Three motor leads pass from the winding up through an aluminium housing wall and must not chafe on its edge.
- A bed 20 x 56 mm with R8 corners, 3 mm deep, surrounds the opening and leaves a shelf 1.5 mm wide.
- The leads are 3.6 mm across. From the bed's middle, with the short side first, they stand at (-2, -18), (-2, -4) and (-2, 20.7).
- They carry 22 A next to a hot winding, and the motor vibrates.
- The part must stay in place by itself while the leads are connected above it.
- Nothing may stand out of the bed.
- Yearly need: 2,000.

Rubber can grip both the bed and the leads, so no fastener is needed. FKM stands the heat beside the winding, and a flat shape can be cut from sheet on a steel-rule die, with no mould for 2,000 pieces.

The sheet is 3 mm thick, as deep as the bed. The outline is 0.3 mm larger than the bed on every side, 20.6 x 56.6 mm, so it holds itself when pressed in, and the shelf carries it. But rubber keeps its volume: the bed and the leads squeeze its area by 4%, so it swells to 3.1 mm and, as drawn, stands 0.1 mm out of the bed. Before it is made, the sheet must be changed to 2.5 mm (GROMMET_T) and the housing's bed kept 3 mm deep; the sheet then swells to 2.6 mm and stays below the top.

The three holes are 3.5 mm, 0.1 less than the leads. They grip lightly, hold each lead away from the metal edge, and still let it be drawn through by hand to make a connection.

The part in CadQuery (millimetres):

```python
"""Lead grommet. Grips the phase leads, and keeps them off the edge of the opening."""

from math import cos, radians, sin
import cadquery as cq

STACK_AT, STACK_L = 82, 175
STACK_END = STACK_AT + STACK_L
SLOTS = 36
SLOT_TO = 78
SLOT_ANGLE = 360 / SLOTS
LEAD_SLOT = {"U": 9, "V": 12, "W": 7}
LEAD_AT = STACK_END + 9
TIER_T, HEAD_R, SEPARATOR_T = 6.2, 60, 0.3  # the winding's ends lie in three rings, one for each phase, with a separator between them
TIER_R = {phase: HEAD_R + k * (TIER_T + SEPARATOR_T) for k, phase in enumerate("WVU")}
OPENING, OPENING_AT, OPENING_SIDE, OPENING_R = (20, 56), 268, 4, 8
GROMMET_T = 3
GROMMET_GRIP = 0.3
GROMMET_HOLE = 3.5
GROMMET_V = -14


def polar(radius, angle):
    return radius * cos(radians(angle)), radius * sin(radians(angle))


LEAD_END = {phase: polar((SLOT_TO + TIER_R[phase] + TIER_T) / 2, slot * SLOT_ANGLE) for phase, slot in LEAD_SLOT.items()}
LEAD_SIDE = {"U": LEAD_END["U"][0], "V": GROMMET_V, "W": LEAD_END["W"][0]}
GROMMET_HOLES = [(LEAD_AT - OPENING_AT, side - OPENING_SIDE) for side in LEAD_SIDE.values()]

result = (
    cq.Workplane("XY")
    .box(OPENING[0] + 2 * GROMMET_GRIP, OPENING[1] + 2 * GROMMET_GRIP, GROMMET_T, centered=(True, True, False))
    .edges("|Z")
    .fillet(OPENING_R + GROMMET_GRIP)
    .faces(">Z")
    .workplane(origin=(0, 0, 0))
    .pushPoints(GROMMET_HOLES)
    .hole(GROMMET_HOLE)
)
```
